This part seals the joint between a pump's inlet flange and the flange on the customer's pipe.

Requirements:
- Both flanges are iron with a 165 mm rim. The pump's has a 2 mm raised face, 102 mm across, around a 61 mm recess; the other is flat.
- Four M16 bolts pass through 18 mm holes on a 125 mm circle, each pulling 12.5 kN.
- Clean water at 10 bar, up to 70 °C.
- The fitter works with the pipe already in place and needs the gasket to stay roughly centred while he closes the joint.
- It must take up small unevenness in turned iron faces.
- Yearly need: 5,000.

EPDM suits warm water, and a flat sheet can be cut in one stroke of a steel-rule die with no moulding tool.

Only the ring between the 61 mm recess and the 102 mm raised face is clamped, an area of 5,250 mm². The bolts pull 50 kN and the water pushes back with at most 8 kN, which leaves about 8 N/mm² on the rubber against 1 N/mm² of water pressure.

A ring that stopped at 102 mm would seal as well, but nothing would hold it while the joint is closed. I carry the sheet out to 163 mm, just inside the rims, with four 18 mm holes. The bolts then keep it centred to about 2 mm: it has 1 mm of play on them, and they have 1 mm in the pump flange's holes. The bore matches the recess at 61 mm, so it leaves the pipe's end free.

The sheet is 2 mm thick; squeezed by a fifth it still has 1.6 mm to follow uneven faces.

CAD program (CadQuery, mm):

```python
"""Inlet gasket."""

import cadquery as cq

INLET = dict(bore=50, rim=165, circle=125, thick=20, recess=(61, 3), sheet=2, gap=1.6, plate=16, hub=80, high=24, thread=59.61, mouth=60, cap=65)
FLANGE_HOLE = 18


def make_ring(bore, outside, height):
    return cq.Workplane("XY").circle(outside / 2).circle(bore / 2).extrude(height)


port = INLET

gasket = (
    make_ring(port["recess"][0], port["rim"] - 2, port["sheet"])
    .cut(
        cq.Workplane("XY")
        .polarArray(port["circle"] / 2, 45, 360, 4)
        .circle(FLANGE_HOLE / 2)
        .extrude(port["sheet"])
    )
)

result = gasket
```
